- Seals the joint between a motor's frame and its terminal box to IP55, and shuts the motor's inside off from the box, where an electrician may drop an M5 nut.
- Datum: centre of the joint.
- Frame: a flat pad 90 mm square, with an opening 74 mm across that leads down to the windings. The pad fills the opening's corners to a radius of 8 mm round each screw, and the collars land there.
- Box: a flat underside 88.5 mm square, closed but for three windows where the wires pass: a slot of 25 x 11 mm over each row of leads, and a round one of 11 mm over the sensor wires. Metal collars of 8 mm diameter stand under it at 70 x 70 mm, round the screws, and stop it 1.6 mm above the pad.
- Six winding leads, 1 mm² silicone wire in glass sleeving, pass through in two rows, 22 mm either side of the shaft's line. In each row they stand 9, 16 and 23 mm towards the flange.
- One bundle of thin sensor wires passes on the shaft's line, 16 mm towards the flange.
- Damp, dusty air, with some oil and grease.
- One a motor: 20,000 a year.

A frame-shaped gasket would seal the joint but leave the windows in the box's floor free for a dropped nut: they are 11 mm wide, and an M5 nut is 8 mm across its flats. This one is a whole sheet, pierced only for screws and wires.

It is nitrile, which stands oil and grease. The outline is flat and simple, so it is cut from sheet on a steel-rule die.

The sheet is 2 mm thick. The collars stop the box at 1.6 mm, so the squeeze is 0.4 / 2 = 20 percent however hard the screws are tightened. The collars pass through 8.5 mm holes, with 5.75 mm of rubber left to the nearest edges.

Each lead has its own 3 mm hole, which grips the sleeving and holds the lead in place. The holes are 7 mm apart, which leaves 4 mm of rubber between them. The sensor wires share a 5 mm hole.

CAD program (build123d, mm):

```python
"""Box gasket."""

from build123d import *

PAD_W = 90
GASKET_T = 2
COLLAR_R = 4  # collars round the screws stop the squeeze; the box's are faced, and earth it on the bare pad
LEAD_X, LEAD_Y, LEAD_PITCH, LEAD_HOLE = -16, 22, 7, 3  # the box gasket grips each sleeved lead
SENSOR_HOLE_AT, SENSOR_HOLE = (-16, 0), 5
BOX_PITCH = 70
LEAD_HOLES = [(LEAD_X + i * LEAD_PITCH, side * LEAD_Y) for side in (-1, 1) for i in (-1, 0, 1)]


def outline(*corners):
    """A face through corners (u, v), or (u, v, radius) where they are rounded."""
    with BuildSketch() as shape:
        with BuildLine():
            Polyline(*[c[:2] for c in corners], close=True)
        make_face()
        for u, v, radius in (c for c in corners if len(c) == 3):
            fillet(shape.vertices().sort_by_distance((u, v, 0))[0], radius)
    return shape.sketch


def collar_holes(pitch):
    return [((x * pitch / 2, y * pitch / 2), 2 * COLLAR_R + 0.5) for x in (-1, 1) for y in (-1, 1)]


BOX_GASKET = dict(width=PAD_W, holes=[*collar_holes(BOX_PITCH), *[(at, LEAD_HOLE) for at in LEAD_HOLES], (SENSOR_HOLE_AT, SENSOR_HOLE)])
GASKET_CORNER = 3


def gasket(width, holes, window=()):
    with BuildPart() as sheet:
        with BuildSketch():
            RectangleRounded(width, width, GASKET_CORNER)
            if window:
                add(outline(*window), mode=Mode.SUBTRACT)
            for at, d in holes:
                with Locations(at):
                    Circle(d / 2, mode=Mode.SUBTRACT)
        extrude(amount=GASKET_T / 2, both=True)
    return sheet.part


result = gasket(**BOX_GASKET)
```
